Twelve magnets of a six-pole servo rotor need a carrier that also closes their magnetic circuit. They are 24 mm long, 9.6 mm wide and 2.5 mm high with flat backs, and stand in two rows of six with their crowns on a 22 mm circle. The stator has nine slots, and the rotor must not cog. The carrier is pressed on a steel shaft ground to 14.03 mm. A 2 mm wide key stands 0.8 mm out of the shaft over the last 8 mm at the front end and fixes the magnets' angle. Peak torque is 1.35 N m at up to 3000 rpm; 400 a year.

Flat-backed magnets want flats: 22 - 2 x 2.5 = 17 mm across them, so each row sits on a hexagon of 17 mm. Its flats are 9.8 mm wide and the magnets 9.6 mm, so neighbours locate each other.

Nine slots and six poles cog every 20 degrees. The rear hexagon is turned 10 degrees, half a period, against the front one, and the two rows cancel.

Free-cutting steel carries the flux and machines easily. The wall under the flats is only 1.5 mm, but the steel shaft inside carries flux too. The 14 mm bore is reamed on the lathe, and the hexagons are then milled true to it.

The key's notch is 2 mm wide and 8.5 mm long and cuts through the wall at a corner of the front hexagon, where it takes least from the magnets' seats.

The model, in CadQuery:

```python
"""Rotor yoke. A hexagon for each row of magnets; the notch at the front takes the key."""

import math
import cadquery as cq

LEAD = 0.5  # lead-in chamfers
SMALL_KEY = (2, 8, 1.2)  # DIN 6885: width, length, depth in the shaft; it clocks the magnets
SHEETS = 96
SHEET_T = 0.5
STACK_L = SHEETS * SHEET_T
POLES = 6
ROW_TURNS = (10, 0)  # the rows stand half a cogging period apart, which cancels it
YOKE_AF = 17
ROTOR_SEAT_D = 14
YOKE_NOTCH_L = 8.5
MAGNET_L = STACK_L / len(ROW_TURNS)

yoke = cq.Workplane("XY")
for row, turn in enumerate(ROW_TURNS):
    yoke = yoke.union(
        cq.Workplane("XY")
        .transformed(offset=(0, 0, row * MAGNET_L), rotate=(0, 0, turn))
        .polygon(POLES, YOKE_AF / math.cos(math.pi / POLES))
        .extrude(MAGNET_L)
    )

yoke = yoke.cut(cq.Workplane("XY").circle(ROTOR_SEAT_D / 2).extrude(STACK_L))
yoke = yoke.faces(">Z").edges("%CIRCLE").chamfer(LEAD)
yoke = yoke.cut(
    cq.Workplane("XY", origin=(0, 0, STACK_L - YOKE_NOTCH_L))
    .box(YOKE_AF, SMALL_KEY[0], YOKE_NOTCH_L, centered=(False, True, False))
)

result = yoke
```
